In a cryocooler's rotary valve a hardened steel disc turns dry on this fixed seat at 60 rpm for 18 months. Keep the face load low to spare the motor.

Depths are from the disc's face. The cover's bore is 34 mm from 1 to 19.5 mm, then 25 mm to a floor at 42 mm. Supply helium (22 bar) enters through the floor's centre. The cylinder (8 to 22 bar) connects through a 12 mm hole underneath, at 13.5 mm. Opposite it, a 4 mm pin reaches in to 14.4 mm from the axis. On the floor sits a 16 mm spring, 20 mm long, pushing with 174 N.

The disc's slots, 7 mm wide on a 10 mm radius, span 30 and 55 degrees between end centres and must connect the cylinder for 152 and 177. The shorter also reaches the centre. We need 300 a year.

Low face load comes from the step. Supply pressure acts only on the 25 mm stem: 1.4 MPa × 491 mm² = 690 N with the cylinder at 8 bar. On a plain 34 mm seat it would be 1,270 N. The cylinder port also opens behind the head, so cylinder pressure acts there.

That port is a curved slot of 40 degrees. With the disc's 30 and 55 degrees, and 82 for the round ends, it gives 152 and 177. A 12 mm side hole meets the cover's passage, and supply takes an 8 mm centre bore.

The seat stops 1 mm short of the floor, so spring and gas set the contact. Its two O-rings are squeezed by only 12%, which lets the spring slide it. A rear pocket holds the spring, and a slot on the pin stops rotation.

It is turned and milled from bearing-grade PEEK, whose graphite and PTFE let it run dry, then lapped.

The model, in OpenSCAD:

```openscad
// Valve seat.

$fn = 96;

eps = 0.01;

lead_l = 1.5;
lead_h = lead_l * tan(30);  // lead-in for O-rings
feed_d = 12;
port_r = 10;
port_d = 7;

// supply pressure acts on the stem only, which eases the face
seat_d = 34;
seat_head_l = 18;
stem_d = 25;
seat_l = 41;
seat_play = 0.1;

seat_bore = 8;
seat_arc = 40;
seat_port = 13.5;
seat_port_l = 20;

// a light squeeze on a 2 cord lets the seat slide
seat_grooves = [[seat_d, 4.5], [stem_d, 27]];  // diameter, z
seat_gland_w = 2.7;
seat_gland_h = 1.75;

seat_chamfer = 1;
spring_pocket_d = 17;
spring_pocket_l = 19;
lock_slot_r = 14;
lock_slot_w = 4.2;
lock_slot_l = 16;

// Half section of a groove, x is the radius
module groove(root_d, outer_d, z, width) {
    translate([root_d / 2, z - width / 2])
        square([(outer_d - root_d) / 2, width]);
}

// Head and stem, each with a lead-in, and their O-ring grooves
module body() {
    head_r = (seat_d - seat_play) / 2;
    stem_r = (stem_d - seat_play) / 2;
    rotate_extrude()
        difference() {
            polygon([
                [0, 0],
                [head_r - seat_chamfer, 0],
                [head_r, seat_chamfer],
                [head_r, seat_head_l - lead_l],
                [head_r - lead_h, seat_head_l],
                [stem_r, seat_head_l],
                [stem_r, seat_l - lead_l],
                [stem_r - lead_h, seat_l],
                [0, seat_l]
            ]);
            for (g = seat_grooves)
                groove(g[0] - 2 * seat_gland_h, g[0], g[1], seat_gland_w);
        }
}

function polar(r, a) = r * [cos(a), sin(a)];

// Slot with round ends along an arc of radius port_r
module port_slot(angle, span) {
    a0 = angle - span / 2;
    a1 = angle + span / 2;
    n = 24;  // steps along the arc
    m = 48;  // steps around each end
    polygon(concat(
        [for (i = [0 : m]) polar(port_r, a0) + polar(port_d / 2, a0 + 180 + 180 * i / m)],
        [for (i = [1 : n - 1]) polar(port_r + port_d / 2, a0 + span * i / n)],
        [for (i = [0 : m]) polar(port_r, a1) + polar(port_d / 2, a1 + 180 * i / m)],
        [for (i = [1 : n - 1]) polar(port_r - port_d / 2, a1 - span * i / n)]
    ));
}

module lock_slot() {
    hull()
        for (s = [-1, 1])
            translate([0, lock_slot_r, seat_head_l + s * (lock_slot_l - lock_slot_w) / 2])
                rotate([-90, 0, 0])
                    cylinder(d = lock_slot_w, h = seat_d);
}

difference() {
    body();

    translate([0, 0, -eps])
        cylinder(d = seat_bore, h = seat_l + 2 * eps);

    translate([0, 0, seat_l - spring_pocket_l])
        cylinder(d = spring_pocket_d, h = spring_pocket_l + eps);

    translate([0, 0, -eps])
        linear_extrude(seat_port_l + eps)
            port_slot(270, seat_arc);

    translate([0, -seat_d / 2, seat_port])
        rotate([-90, 0, 0])
            cylinder(d = feed_d, h = seat_d / 2 - port_r);

    lock_slot();
}
```
